Where a servo's lead leaves the case, the wires need protection from the edge, and a tug on the lead mustn't reach the solder joints. The lead is flat: three cores side by side, each 1.2 mm across.

It passes through a side wall 1.9 mm thick. The wall has a notch 2.5 mm wide, open at the seam between two case pieces and 5.6 mm deep, with square ends; the lead runs through its middle, the long way of the notch. The second case piece closes the open end. As the case goes together, the notch slides over the grommet, closed end last.

Inside the wall there is a space 5.6 mm wide, 6.5 mm deep from the seam, and 1.5 mm inward to a circuit board. Outside, keep within 5.5 mm of the wall and inside the case's 8 mm thickness. Use is dry, up to 45 °C. Plan for 5,000 a year.

The part has to grip, bend with the lead and stay in a notch, so it is soft: TPE, injection moulded, parted on its mid-plane with a slide for the lead's way.

That way is 3.45 x 1.05 mm, 0.15 mm less than the lead in both directions, so the rubber squeezes the cores and takes a pull.

A neck of 5.6 x 2.5 mm fills the notch. Outside, a flange of 6.6 x 4.6 mm covers its edges. Inside, a second flange 1.3 mm thick has lips of 0.95 mm on both sides and 0.8 mm at the closed end, so the wall is held between the two. At the seam it has no lip, because the other case piece stands there. The edge that slips behind the wall first is chamfered by 0.3 mm.

A boot tapers from 5.7 x 3.3 to 5 x 2.8 mm and ends 4.9 mm out, to spread the bend. Low beads run along its narrow sides, where the mould parts.

The part in CadQuery (millimetres):

```python
"""Grommet. X across the lead, toward the notch's closed end, Z out of the case's side.

The origin is in the wall's outer face, at the notch's middle, 2.8 mm from the seam.
"""

import cadquery as cq

WIDTH = 25
EDGE_R = 1
LOWER_SEAM = 17
LEAD_IN = 0.3
BAY_RIGHT = 10.6
LEAD_DEPTH, CORE_D = 19.8, 1.2
FLANGE_WIDE, FLANGE_THICK, FLANGE_HIGH, FLANGE_R = 6.6, 4.6, 1.1, 0.45
BOOT_ROOT, BOOT_TIP, BOOT_PROUD, BOOT_CORNER_R = (5.7, 3.3), (5, 2.8), 4.9, 0.5
BEAD_WIDE, BEAD_HIGH = 0.6, 0.1  # along the boot's narrow sides, where the mould parts
NOTCH_LONG, NOTCH_WIDE, NOTCH_WALL = 2 * (LEAD_DEPTH - LOWER_SEAM), 2.5, WIDTH / 2 - BAY_RIGHT
CATCH_THICK, CATCH_HIGH, CATCH_END_LIP = 4.4, 1.3, 0.8  # the inner flange
LEAD_GRIP = 0.15  # the grommet squeezes the lead by this, and keeps a pull off the solder

flange = (
    cq.Workplane("XY")
    .rect(FLANGE_WIDE, FLANGE_THICK)
    .extrude(FLANGE_HIGH)
    .edges("|Z")
    .fillet(EDGE_R)
    .faces(">Z")
    .edges()
    .fillet(FLANGE_R)
)

boot_root = FLANGE_HIGH / 2
boot_long = BOOT_PROUD - boot_root
root = cq.Sketch().rect(*BOOT_ROOT).vertices().fillet(BOOT_CORNER_R).reset()
tip = cq.Sketch().rect(*BOOT_TIP).vertices().fillet(BOOT_CORNER_R).reset()
boot = (
    cq.Workplane("XY", origin=(0, 0, boot_root))
    .placeSketch(root, tip.moved(cq.Location((0, 0, boot_long))))
    .loft()
)
bead = (
    cq.Workplane("XY", origin=(0, 0, boot_root))
    .slot2D(BOOT_ROOT[0] + 2 * BEAD_HIGH, BEAD_WIDE)
    .workplane(offset=boot_long)
    .slot2D(BOOT_TIP[0] + 2 * BEAD_HIGH, BEAD_WIDE)
    .loft()
)

# Neck, and the inner flange with lips on both sides and at the notch's closed end
neck = cq.Workplane("XY").rect(NOTCH_LONG, NOTCH_WIDE).extrude(-NOTCH_WALL)
catch = (
    cq.Workplane("XY", origin=(CATCH_END_LIP / 2, 0, -NOTCH_WALL))
    .rect(NOTCH_LONG + CATCH_END_LIP, CATCH_THICK)
    .extrude(-CATCH_HIGH)
    .edges(">X and >Z")
    .chamfer(LEAD_IN)
)

lead_way = (
    cq.Workplane("XY")
    .slot2D(3 * CORE_D - LEAD_GRIP, CORE_D - LEAD_GRIP)
    .extrude(2 * BOOT_PROUD, both=True)
)

result = flange.union(boot).union(bead).union(neck).union(catch).cut(lead_way)
```
